- A small lid over one cable terminal of a 690 V switch. It keeps fingers off live metal. The fitter pulls it off by hand to reach the clamp screw.
- Datum: the pole's middle, on the base's rim; y runs outward to the cable end.
- Base: 37.5 wide, outer edge at y = 64. Inside it, the chamber walls stand 33.7 apart, and a cross rib ends at y = 39.5.
- Front plate: covers the rim out to y = 44.2, leaving a slot 2.6 high. The lid slides in under it.
- Catch: a bar under the front plate, from y = 29 to 31, its lower edge 2.6 above the rim.
- The clamp screw's head can stand 1.5 below the rim.
- The neighbouring pole has its own lid.
- 40,000 a year.

This lid must go on and come off without tools, so it slides and snaps instead of being screwed. It is injection moulded in flame-retardant glass-filled polyamide, which lets the snap finger be part of the lid.

The plate is 37.2 wide, which leaves 0.3 to the next lid, and 2.5 thick, to pass the 2.6 slot. It runs from y = 35 to 64, so 9 mm of it lies under the front plate.

The finger is 6 wide and 1.2 thick, and is rooted 12.7 mm from its barb. The barb overlaps the catch by 0.75, so snapping strains the root by 1.5 × 1.2 × 0.75/12.7² = 0.8%. Its holding face leans, so a firm pull bends the finger down and frees the lid. The outer end is flush with the base and the next lid is 0.3 away, so on a smooth top fingers would have nothing to pull on. A grip rib therefore crosses the top at y = 60, 20 long, 1.5 thick and 2 high, with 15 mm for a fingertip between it and the front plate.

Two tongues underneath fit between the chamber walls with 0.15 a side, and meet the cross rib if the lid is pushed too far. There is no key hole, as the lid comes off for wiring.

The part in FreeCAD (millimetres):

```python
"""Fourth-pole cover. z counts from the base's back, so the rim is at z = 68.5."""

import math

import FreeCAD as App
import Part
from FreeCAD import Vector

DRAFT, WALL = 0.5, 2.5
SINGLE_W = 37.5
BODY_H = 128
DEPTH = 75.5
STEP = 4.5
RIM = DEPTH - STEP - WALL
CHAMBER_W = 33.7
RIB = 2.2
DECK_H = 70
CATCH_Y, COVER_GAP = 30, 0.3
CHUTE_L = 16.5
CHUTE_Y = 21.2
BARRIER_Y = CHUTE_Y + CHUTE_L + 0.15 + RIB / 2


def rectangle(x, y, w, h, z):
    """Rectangular wire centred on x, y."""
    return Part.makePolygon([
        Vector(x - w / 2, y - h / 2, z),
        Vector(x + w / 2, y - h / 2, z),
        Vector(x + w / 2, y + h / 2, z),
        Vector(x - w / 2, y + h / 2, z),
        Vector(x - w / 2, y - h / 2, z),
    ])


def blocks(places, w, h, z0, z1):
    """Drafted pads, w x h at z0, narrowing towards z1."""
    taper = 2 * abs(z1 - z0) * math.tan(math.radians(DRAFT))
    return [
        Part.makeLoft([rectangle(x, y, w, h, z0), rectangle(x, y, w - taper, h - taper, z1)], True, True)
        for x, y in places
    ]


poles = (0,)
width = SINGLE_W

inner = DECK_H / 2
top, barb = RIM + WALL, CATCH_Y - 1.05

cover = Part.makeBox(width - COVER_GAP, BODY_H / 2 - inner, WALL, Vector(-(width - COVER_GAP) / 2, inner, RIM))
for x in poles:
    cover = cover.cut(Part.makeBox(9, 12, WALL, Vector(x - 4.5, inner - 6, RIM)))
side_edges = [e for e in cover.Edges if e.CenterOfMass.z > top - 0.01 and e.BoundBox.YLength > 20]
cover = cover.makeChamfer(0.4, side_edges)

# snap fingers
profile = [
    (inner + 6, top),
    (barb, top),
    (barb - 0.65, top + 0.85),
    (barb - 1.2, top + 0.85),
    (barb - 2.6, top - 0.2),
    (barb - 2.6, top - 1.2),
    (inner + 6, top - 1.2),
]
fingers = []
for x in poles:
    points = [Vector(x - 3, y, z) for y, z in profile]
    fingers.append(Part.Face(Part.makePolygon(points + points[:1])).extrude(Vector(6, 0, 0)))

pads = blocks(
    [(x, BARRIER_Y + 2.5) for x in (poles[0] - CHAMBER_W / 2 + 1, poles[-1] + CHAMBER_W / 2 - 1)],
    1.7, 3.4, RIM, RIM - 2.5,
)

# grip rib, by which fingers pull the lid off
pads += blocks([(x, 60) for x in poles], 20, 1.5, top, top + 2)

result = cover.multiFuse(fingers + pads).removeSplitter()
Part.show(result)
```
